First gear of a small paddle drive on a pool robot, on the gear motor's shaft inside a sealed, dry case.

- Shaft: 4 mm, with a flat that leaves 3.5 mm. From the gear chamber's mid-plane the flat runs 4.2 mm to the shaft's tip and 3.8 mm toward the motor; beyond that the shaft is round.
- Meshes with a PA6 gear of 22 teeth, module 1, 20° pressure angle, 8 mm wide, at 20 mm centre distance.
- The chamber's walls stand 5 mm to each side of the mid-plane.
- About 139 rpm; 0.065 N·m steady, 0.14 N·m at a jam.
- Runs for thousands of hours, quietly and without service.
- 20,000 a year.

The centre distance settles the teeth: 2 × 20 / 1 − 22 = 18. At a jam the tooth force is 0.14 / 0.009 = 16 N, or 14 N when it acts at the tip. There it has a lever of 2.25 mm on a root 1.45 mm thick, its radii left out, and 8 mm wide: 6 × 14 × 2.25 / (8 × 1.45²) = 11 MPa. A moulded plastic gear carries that easily if its roots are rounded. A sharp corner there would multiply the stress, and acetal would start to crack under millions of loads, so each corner has a 0.3 mm radius. It clears the mating gear: it ends 8.03 mm from the shaft's axis, and that gear touches the flanks only from 8.49 mm outward. Its tips reach in to 20 − 12 = 8 mm, 0.25 mm outside the root circle, but only in the middle of the gap between two teeth. Acetal is chosen because it is stiff, slippery and unlike the PA6 it runs on, which keeps wear low.

The D-shaped bore is 0.08 mm under the shaft, so it presses on without rattle and the flat drives it. Near the motor it widens to 4.2 mm round, to pass the part of the shaft that has no flat.

The hub is 9.4 mm long and leaves 0.3 mm to each wall, so the walls keep the gear on and no clip is needed. Between hub and rim a 2.4 mm web replaces solid plastic; even sections shrink evenly and keep the teeth round. The teeth are 0.15 mm thin for free running.

CAD program (CadQuery, mm):

```python
"""Pinion."""

from math import acos, cos, pi, radians, sin, sqrt, tan
import cadquery as cq

SEAM = 0.3
DRAFT = 1
SHAFT_D = 4
SHAFT_FLAT = 3.5
MODULE = 1
PINION_TEETH = 18
GEAR_W = 8
BACKLASH = 0.15
ROOT_R = 0.3  # keeps the teeth from cracking at the root
CASE_ROOM = 5


def slope(angle):
    return tan(radians(angle))


def d_bore(d, start, end):
    """Takes a 4 mm shaft with its flat toward +x."""
    flat = SHAFT_FLAT - SHAFT_D + d / 2
    y = sqrt((d / 2) ** 2 - flat**2)
    return (
        cq.Workplane("XY", origin=(0, 0, start))
        .moveTo(flat, -y)
        .threePointArc((-d / 2, 0), (flat, y))
        .close()
        .extrude(end - start)
    )


def gear_outline(teeth, turn=0):
    """Involute teeth of 20 degrees; turn is in pitches, from a tooth that points up."""
    pitch = MODULE * teeth / 2
    base, tip, root = pitch * cos(radians(20)), pitch + MODULE, pitch - 1.25 * MODULE
    involute = lambda r: tan(acos(min(base / r, 1))) - acos(min(base / r, 1))
    half = lambda r: (pi * MODULE / 2 - BACKLASH) / (2 * pitch) + involute(pitch) - involute(r)
    at = lambda r, a: (r * cos(a), r * sin(a))
    low = max(base, root + 0.4)
    radii = [root] + [low + (tip - low) * k / 4 for k in range(5)]
    outline = cq.Workplane("XY", origin=(0, 0, -GEAR_W / 2))
    for k in range(teeth):
        a = pi / 2 + (k + turn) * 2 * pi / teeth
        rise = [at(r, a - half(r)) for r in radii]
        fall = [at(r, a + half(r)) for r in radii[::-1]]
        outline = outline.lineTo(*rise[0]) if k else outline.moveTo(*rise[0])
        outline = (
            outline.spline(rise[1:], includeCurrent=True)
            .lineTo(*fall[0])
            .spline(fall[1:], includeCurrent=True)
        )
    return outline.close()


def gear_blank(teeth, turn, hub):
    """Teeth on a rim, a web in the middle and a hub between the case's walls."""
    rim = MODULE * (teeth / 2 - 1.25) - 1.6
    top = CASE_ROOM - SEAM
    hub_end = hub / 2 - top * slope(DRAFT)
    pocket = (
        cq.Workplane("XZ")
        .polyline([(0, 1.2), (rim - (GEAR_W / 2 - 1.2) * slope(2), 1.2), (rim, GEAR_W / 2), (0, GEAR_W / 2)])
        .close()
        .revolve(360, (0, 0), (0, 1))
    )
    boss = (
        cq.Workplane("XZ")
        .polyline([(0, -top), (hub_end, -top), (hub / 2, 0), (hub_end, top), (0, top)])
        .close()
        .revolve(360, (0, 0), (0, 1))
    )
    return (
        gear_outline(teeth, turn)
        .extrude(GEAR_W)
        .edges("|Z")
        .filter(lambda e: e.Center().Length < MODULE * teeth / 2)  # the corners inside the pitch circle
        .fillet(ROOT_R)
        .cut(pocket)
        .cut(pocket.mirror("XY"))
        .union(boss)
    )


pinion = (
    gear_blank(PINION_TEETH, 0.5, 8)
    .cut(d_bore(SHAFT_D - 0.08, -6, 3))  # the flat drives it, and the walls keep it on
    .cut(cq.Workplane("XY", origin=(0, 0, 3)).circle((SHAFT_D + 0.2) / 2).extrude(3))
)

result = pinion
```
